The cloth on top of each wing is made in three widths, and they meet edge to edge over a 10 mm round batten. Cover and reinforce those joints, two on each wing, 400 a year in all.

With x forward from the rear spar's axis, the joint runs over the top of the wing from the rear spar at x 0. At x 731 a stiff covering of the leading edge begins, and you must not run under it. The surface curves one way only, with no radius below 420 mm where you work.

Suction at 3.8 g is about 2 kPa. With battens 497 mm apart and 10 mm of sag, the cloth pulls across the joint with some 6 N per mm. Sun, rain and grit reach it directly. It must add no step that disturbs the flow.

A strip of the wing's own kind of cloth, 0.3 mm thick, stretches and ages as the panels do and leaves hardly any step. Because the surface curves only one way, a straight strip lies on it without darts, so it is laser-cut flat.

It is 40 mm wide. That gives 20 mm on each panel, room for stitching well back from the cut edges, so the 6 N/mm passes from panel to panel through the strip and not only through the joint below.

It starts at x 10 and ends at x 720. The front end stays about 11 mm clear of the leading edge's covering, so the two never overlap and neither has to be lifted to mend the other.

CAD program (CadQuery, mm):

```python
"""Seam tape."""

import math
import cadquery as cq

CLOTH = 0.3
SPARS = (("tube", 50.8, 1.5), ("tube", 76.2, 1.7))
CAMBER = [(790, 150, 420), (540, 169, 1200), (250, 117, 2500)]  # x, z and radius of the top's corners
SEAM_TAPE_W = 40
BAND_X = (823, 730)

# Slopes of the top's three flats, from the rear; the first is tangent to the tube that stands on z = 0 at x = 0
tube_r = SPARS[0][1] / 2
(x2, z2, _), (x1, z1, _), (x0, z0, _) = CAMBER
SLOPES = [
    math.atan2(z0 - tube_r, x0) - math.asin(tube_r / math.hypot(x0, z0 - tube_r)),
    math.atan2(z1 - z0, x1 - x0),
    math.atan2(z2 - z1, x2 - x1),
]


def corner_arc(corner, before, after, out):
    """Start, middle and end of the arc at a corner between two slopes, moved outward by out."""
    x, z, radius = corner
    reach = radius * math.tan((before - after) / 2)
    cx = x - reach * math.cos(before) + radius * math.sin(before)
    cz = z - reach * math.sin(before) - radius * math.cos(before)
    return [
        (cx - (radius + out) * math.sin(a), cz + (radius + out) * math.cos(a))
        for a in (before, (before + after) / 2, after)
    ]


def top(out):
    """Points along the top of the aerofoil from end to end of the tape, moved outward by out."""
    start, end = 10, BAND_X[1] - 10
    rear, middle, front = SLOPES
    return [
        (start, z0 + (start - x0) * math.tan(rear) + out / math.cos(rear)),
        *corner_arc(CAMBER[2], rear, middle, out),
        *corner_arc(CAMBER[1], middle, front, out),
        (end, z1 + (end - x1) * math.tan(front) + out / math.cos(front)),
    ]


def make_seam_tape():
    inner, outer = top(CLOTH), top(2 * CLOTH)
    return (
        cq.Workplane("XZ")
        .workplane(offset=-SEAM_TAPE_W / 2)
        .moveTo(*inner[0])
        .lineTo(*inner[1])
        .threePointArc(inner[2], inner[3])
        .lineTo(*inner[4])
        .threePointArc(inner[5], inner[6])
        .lineTo(*inner[7])
        .lineTo(*outer[7])
        .lineTo(*outer[6])
        .threePointArc(outer[5], outer[4])
        .lineTo(*outer[3])
        .threePointArc(outer[2], outer[1])
        .lineTo(*outer[0])
        .close()
        .extrude(SEAM_TAPE_W)
    )


result = make_seam_tape()
```
